- Takes the heat of six power transistors on a motor drive's board into an aluminium cover.
- Transistors: 5 mm wide and 6 mm long, the length pointing to the centre. They sit on a 45 mm circle, 17.5 degrees apart, and give 1.5 W each at peak.
- Their metal tops may be live, at up to 53 V.
- The cover's flat land lies 0.75 mm from these tops. The board is 1.6 mm thick, give or take 10%, which changes that gap by up to 0.16 mm either way.
- The land runs from 38.6 to 56.4 mm across. Two spacers, 3.6 mm thick, stand on it on the same 45 mm circle, 60 degrees to each side of the row's middle.
- The tops may get 20 K warmer than the cover.
- It must stay in place while the board is put on. 1,500 a year.

The gap varies and the tops are live, so the filler must be soft and must insulate. Silicone sheet does both. At 1 mm thick it is squeezed by 0.25 mm in the nominal gap, and that squeeze takes up the board's tolerance.

Each top has 30 mm². The thinnest board leaves the widest gap, 0.75 + 0.16 = 0.91 mm, in which the sheet is still squeezed by 0.09 mm. For 1.5 W to cross 0.91 mm at 20 K, the sheet must conduct 1.5 × 0.00091 / (0.00003 × 20) = 2.3 W/mK, which filled silicone reaches.

One curved strip serves all six transistors, so there is a single piece to place. It is 6.4 mm wide and spans 103 degrees, which covers the outermost corners of the row and stops about 1.5 mm short of the spacers. Its adhesive side holds it on the cover during assembly. A laser cuts the outline from sheet, so the shape needs no tool.

CAD program (OpenSCAD, mm):

```openscad
// Thermal pad.

$fn = 180;

land_d = [38.6, 51.4];  // the band in which transistors and pad lie
land_angle = 120;
pad_t = 1;
pad_span = 103;

// Part of a ring, about the angle in its middle.
module sector(inside, outside, start, end, middle, span) {
    rotate([0, 0, middle - span / 2])
        rotate_extrude(angle = span)
            translate([inside / 2, start])
                square([(outside - inside) / 2, end - start]);
}

sector(land_d[0], land_d[1], 0, pad_t, land_angle, pad_span);
```
